An antenna hangs on the front end of a long tube, which rolls a quarter turn in the walls of a plastic housing. This is the bearing in the front wall.

- Wall: 16 mm thick, with a 70.1 mm hole and three M5 threads on a 46 mm radius, one at the top.
- Tube: glass-filled polyester, 55 mm outside, up to 0.2 mm over size, left as it comes.
- A ring of 110 mm diameter, clamped on the tube, runs against the bearing's outer face and keeps the tube from sliding.
- Radial load: 420 N, from the antenna and from a drive belt just behind the wall. Motion: 90° in 3 s, back and forth.
- It must turn freely from -10 to 35 °C, without grease.
- No metal near the antenna.
- Make 60 a year.

Cold is the hard case, since a plastic bearing shrinks on its tube. HDPE runs dry on glass-filled polyester, but its 55.6 mm bore loses about 0.3 mm over 30 K. Of the 0.6 mm of play some 0.1 mm is then left, even on a tube that is 0.2 mm over size.

Spigot, flange and bore are turned in one chucking, so they run true to each other. The 70 mm spigot fills the wall's 16 mm. The flange adds 8 mm, which makes the bearing 24 mm long, and 420 N presses on it with 420 / (55 × 24) = 0.32 MPa.

The flange is 110 mm across, like the ring that runs on it. Its three M5 screws are countersunk 0.2 mm under the face, so the ring passes over them. Chamfers of 0.5 mm lead in the tube and the spigot.

The part in build123d (millimetres):

```python
"""Front bush."""

import math
from build123d import *

LEAD = 0.5  # lead-in chamfer
SUNK = 0.2  # countersunk heads lie this far under the face
CLEAR = {4: 4.5, 5: 5.5, 6: 6.6, 8: 9, 14: 14.5}
WALL_T = 16
TUBE_D = 55
BUSH_BORE, BUSH_D, BUSH_SCREW_R = TUBE_D + 0.6, 70, 46  # the polyethylene still runs free on the raw tube at -10 C
BUSH_SCREW_ANGLES = (90, 210, 330)
COLLAR_D = 110
BUSH_FLANGE = 8


def polar(r, angle):
    return r * math.cos(math.radians(angle)), r * math.sin(math.radians(angle))


class SunkHole(CounterSinkHole):
    """Clearance hole and countersink for an ISO 10642 screw."""

    def __init__(self, d):
        super().__init__(CLEAR[d] / 2, 1.12 * d + SUNK, counter_sink_angle=90)


def stepped(steps, lead, sign):
    """The line (r, z) of turned steps (diameter, length), with a chamfer at each end; sign is 1 for a bore, -1 outside."""
    line, z = [], 0
    for d, length in steps:
        line += [(d / 2, z), (d / 2, z + length)]
        z += length
    (r0, _), (r1, _) = line[0], line[-1]
    return [(r0 + sign * lead[0], 0), (r0, lead[0]), *line[1:-1], (r1, z - lead[1]), (r1 + sign * lead[1], z)]


def outside(*steps, lead=(LEAD, LEAD)):
    return stepped(steps, lead, -1)


def bore(d, length, lead=(LEAD, LEAD)):
    return stepped([(d, length)], lead, 1)


def turned_section(outer, inner=None):
    """Half the section of a turned piece whose axis is z."""
    with BuildSketch(Plane.XZ) as section:
        Polygon(*outer, *(inner or [(0, 0), (0, outer[-1][1])])[::-1], align=None)
    return section.sketch


FRONT_BUSH = outside((BUSH_D, WALL_T), (COLLAR_D, BUSH_FLANGE)), bore(BUSH_BORE, WALL_T + BUSH_FLANGE)
profile = FRONT_BUSH

with BuildPart() as part:
    revolve(turned_section(*profile), Axis.Z)
    with Locations(*[(*polar(BUSH_SCREW_R, a), WALL_T + BUSH_FLANGE) for a in BUSH_SCREW_ANGLES]):
        SunkHole(5)

result = part.part
```
